Rivets leave a vibrating bowl along a shelf with a slot 5 wide. Good ones hang with their 3.9 mandrel in the slot, the head (13 across) flat on the shelf and the 6.4 body standing up. Some still lie down, with the head on edge. Your part must push those sideways off the shelf, away from the wall, and let the good ones pass.

Datum: the slot's centre line, and along it the point where a guiding lip on the open side ends.
- Seat: the wall's top, level, 5 above the shelf. It runs from 7 to 13 outside the centre line, and from 17 before the lip's end to 47 past it.
- Two M2.5 threads, 10.2 outside the centre line: 9 before the lip's end and 7 past it.
- Past the lip's end the shelf's open side slopes down, 6 over 8, from 2.7 beside the centre line. A head whose middle is pushed beyond that edge falls off.

The bowl shakes at 55 Hz, and steel heads rub along the part all day. 100 a year.

A flat plate does this, because height sorts the rivets. A flat head passes under a plate 5 above the shelf. A head on edge stands 13 high and runs into it.

The plate starts level with the wall. Past the lip's end its edge moves inward by 3.5 over 28 mm, about 7°, so it pushes a rivet aside gently and doesn't stop it. It ends 3 from the slot's centre line. A head on edge has a radius of 6.5, so its middle is pushed 6.5 - 3 = 3.5 to the open side, 0.8 beyond the shelf's edge at 2.7, and it falls off. An upright body has a radius of 3.2, so it is nudged over by 0.2; the mandrel has 0.55 of play to each side in the slot and allows that.

I use 304 stainless, 1.9 thick, because rubbing heads would soon wear a coating off plain steel. It is laser cut, with a radius of 20 where the slope runs out, and needs no bending. Two 2.9 holes take the screws.

CAD program (CadQuery, mm):

```python
"""Reject blade. Origin on the bowl's axis, level with the seat: the slot's centre line is at X = -153, the lip ends at Y = 72, the wall lies toward -X, and the rivets move toward +Y."""

import cadquery as cq

CLEAR = {2.5: 2.9, 3: 3.4, 4: 4.5, 5: 5.5, 6: 6.6, 8: 9, 10: 11}

BOWL_X = -242
BOWL_R = 165
CLIP_T = 1.9
LIP_END = 72
BLADE_Y = (56, 118)
BLADE_SCREWS = (63, 79)
BLADE_GAP = 3
TRACK_X = BOWL_X - BOWL_R + 12

blade_spots = [(1.8 - BOWL_R, y) for y in BLADE_SCREWS]

(y0, y1), back, wall, edge = BLADE_Y, -BOWL_R - 2, 4.5 - BOWL_R, TRACK_X - BOWL_X - BLADE_GAP

result = (
    cq.Workplane("XY")
    .polyline([(back, y0), (wall, y0), (wall + 1, LIP_END), (edge, y1 - 18), (edge, y1), (back, y1)])
    .close()
    .extrude(CLIP_T)
    .edges(cq.selectors.NearestToPointSelector((edge, y1 - 18, CLIP_T / 2)))
    .fillet(20)
    .edges("|Z and (<Y or >Y)")
    .fillet(1)
    .faces(">Z")
    .workplane(origin=(0, 0, CLIP_T))
    .pushPoints(blade_spots)
    .hole(CLEAR[2.5])
)
```
